- Slanting member of a frame that ties two ceiling rails together at their end and stops a one-tonne carriage there.
- Datum: midway between the rails' ends; x across, y along the rails.
- Inner end: meets a cross tube, 50 mm square, lying along x; the centre lines meet at (207, −172).
- Outer end: meets a flat steel block, 50 mm high, whose face lies at x = 427 from y = 8 to 160. The centre line arrives at y = 48. Screws start at y = 98, and their heads need 9 mm of room.
- The other side is a mirror image; one part should serve both.
- Load: 3 kN along the rails when the carriage hits its buffers, up to 150 mm from the block's face. The buffers stand on a 20 mm plate that is welded under one of the two arms, and push 35 mm below the arm's centre line.
- Indoors, visible. 800 a year.

The two ends fix a straight run at 45°, 311 mm along the centre line. I match the cross tube with 50 mm square tube in S355, so that the corner closes all round.

The inner end is cut at 22.5°, half the bend, and mitres with the cross tube. The outer end is cut at 45° and lies flat on the block. There it covers y = 13 to 83, on the face and clear of the screws.

If the arm held the whole blow alone, it would see 3 kN × 150 mm = 450 Nm. The buffers also push 35 mm low, which adds 3 kN × 35 mm = 105 Nm about x; at 45° the arm takes this as 74 Nm of bending and 74 Nm of twist. With a 3 mm wall the section modulus is about 7,800 mm³, so the two bendings give at most 524 Nm / 7,800 mm³ = 67 MPa. The thrust along the arm, 2.1 kN on 541 mm², adds 4 MPa. That makes 71 MPa, where S355 yields at 355; the twist adds only 6 MPa of shear.

Two saw cuts make the part, and turned over it fits the other side. It is welded into the frame and coated with it.

CAD program (FreeCAD, mm):

```python
"""Tie arm. It is drawn along x, from the point where its centre line meets the cross tube's; in the frame it is turned 45 degrees about z, and that point lies at (207, -172)."""

import math
import FreeCAD as App
import Part
from FreeCAD import Vector

TIE_W = 50
TIE_T = 3
TIE_BEND = 45
TIE_RUN = 220
TIE_ARM_L = math.hypot(TIE_RUN, TIE_RUN)


def rounded_bar(start, end, width, r):
    """Square bar centred on the x axis, with its long edges rounded."""
    bar = Part.makeBox(end - start, width, width, Vector(start, -width / 2, -width / 2))
    return bar.makeFillet(r, [e for e in bar.Edges if e.BoundBox.XLength > (end - start) / 2])


def mitred_tube(start, end, first, last):
    """Square tube along x, cut at two angles."""
    def slope(angle, y):
        return y * math.tan(math.radians(angle))

    outer = rounded_bar(start - TIE_W, end + TIE_W, TIE_W, 2 * TIE_T)
    inner = rounded_bar(start - TIE_W, end + TIE_W, TIE_W - 2 * TIE_T, TIE_T)
    corners = [Vector(start + slope(first, y), y, -TIE_W) for y in (TIE_W, -TIE_W)]
    corners += [Vector(end + slope(last, y), y, -TIE_W) for y in (-TIE_W, TIE_W)]
    mitres = Part.Face(Part.makePolygon(corners + corners[:1])).extrude(Vector(0, 0, 2 * TIE_W))
    return outer.cut(inner).common(mitres)


TIE_ARM_CUTS = (0, TIE_ARM_L, TIE_BEND / 2, TIE_BEND)

result = mitred_tube(*TIE_ARM_CUTS)
Part.show(result)
```
